When a trip coil fires, its pusher must turn a latch shaft and so open the breaker. This lever sits on the shaft. Datum: shaft axis, with distances toward the coil and up.
- Shaft: 16 mm, and the lever must turn with it.
- Pusher: 6 mm rod on a line 28 mm above the axis. Its tip rests 12 mm toward the coil and travels 10 mm away from it. The first 2 mm must be free, so that it is moving when it strikes.
- Coil frame: a flat steel face 25 mm from the axis, usable as a rest stop.
- Return spring: 14 N, hooked on a 5 mm post 20 mm below the axis and pulling away from the coil.
- Push: up to 105 N, plus the blow.
- 500 a year.

All its work lies in one plane, so the lever is a flat profile, laser cut from 10 mm S355. That is wide enough for the 6 mm pusher to strike fully.

A round nose of 6 mm radius stands on a 28 mm arm, so the contact stays clean while the lever turns. At rest the arm leans 8° toward the coil, which puts the nose 2 mm from the pusher. The remaining 8 mm turn the shaft by 16°. A heel with a tip of 3 mm radius rests on the coil frame, 15 mm above the axis, and fixes that position without a separate stop.

The tail has a drilled 5 mm hole for the spring's post. A 4 mm cross hole pins the 26 mm hub to the shaft. The 8 mm arm bends at 105 x 15 / 107 mm³ = 15 MPa.

The part in OpenSCAD (millimetres):

```openscad
// Release lever. The shaft axis is z and the arm lies along +x, which at rest points up,
// leaning 8 degrees toward the coil; the coil is on the -y side.

$fn = 96;

DOWEL = 4;
HALF_SHAFT_D = 16;
RELEASE_T = 10;
RELEASE_ARM = 28;
RELEASE_TAIL = 20;
RELEASE_NOSE = 6;
RELEASE_HUB = 26;
STROKE = 10;
// each lever rests with its heel on the yoke, so that the plunger is under way when it strikes
FREE_RUN = 2;
HEEL_H = 15;
HEEL_R = 3;
RELEASE_THROW = STROKE - FREE_RUN;
RELEASE_SWING = 2 * asin(RELEASE_THROW / 2 / RELEASE_ARM);
RELEASE_ANGLE = 90 - RELEASE_SWING / 2;
YOKE_GAP = 25;
POST_D = 5;
eps = 0.01;

function polar(centre, radius, angle) = centre + radius * [cos(angle), sin(angle)];

// Where a point of a lever lies when the lever stands at that angle.
function carried(centre, point, angle) =
    polar(polar(centre, point[0], angle), point[1], angle + 90);

// A point of a half-shaft's lever, from where it lies beside the shaft.
function at_rest(y, z) = carried([0, 0], [y, z], -RELEASE_ANGLE);

// The outline that a string takes round two circles [x, y, r].
module round_about(a, b) {
    hull()
        for (c = [a, b])
            translate([c[0], c[1]]) circle(c[2]);
}

// The union of flat shapes, its inside corners rounded for the cutter.
module blended(radius) {
    offset(r = -radius) offset(delta = radius) union() children();
}

// Through hole along z.
module hole(d, at = [0, 0]) {
    translate([at[0], at[1], -eps]) cylinder(d = d, h = RELEASE_T + 2 * eps);
}

// A pin's hole through the z axis.
module cross_hole(d, z, length) {
    translate([0, 0, z]) rotate([90, 0, 0]) cylinder(d = d, h = length, center = true);
}

module pinned_lever(post) {
    difference() {
        linear_extrude(RELEASE_T) children();
        hole(HALF_SHAFT_D);
        hole(POST_D, [post, 0]);
        cross_hole(DOWEL, RELEASE_T / 2, RELEASE_HUB + 2);
    }
}

module half_shaft_lever() {
    heel = at_rest(YOKE_GAP - HEEL_R, HEEL_H);
    pinned_lever(-RELEASE_TAIL)
        blended(3) {
            round_about([0, 0, RELEASE_HUB / 2], [-RELEASE_TAIL, 0, 6]);
            round_about([0, 0, 9], [heel[0], heel[1], HEEL_R]);
            children();
        }
}

half_shaft_lever() {
    translate([0, -4]) square([RELEASE_ARM, 8]);
    translate([RELEASE_ARM, 0]) circle(RELEASE_NOSE);
}
```
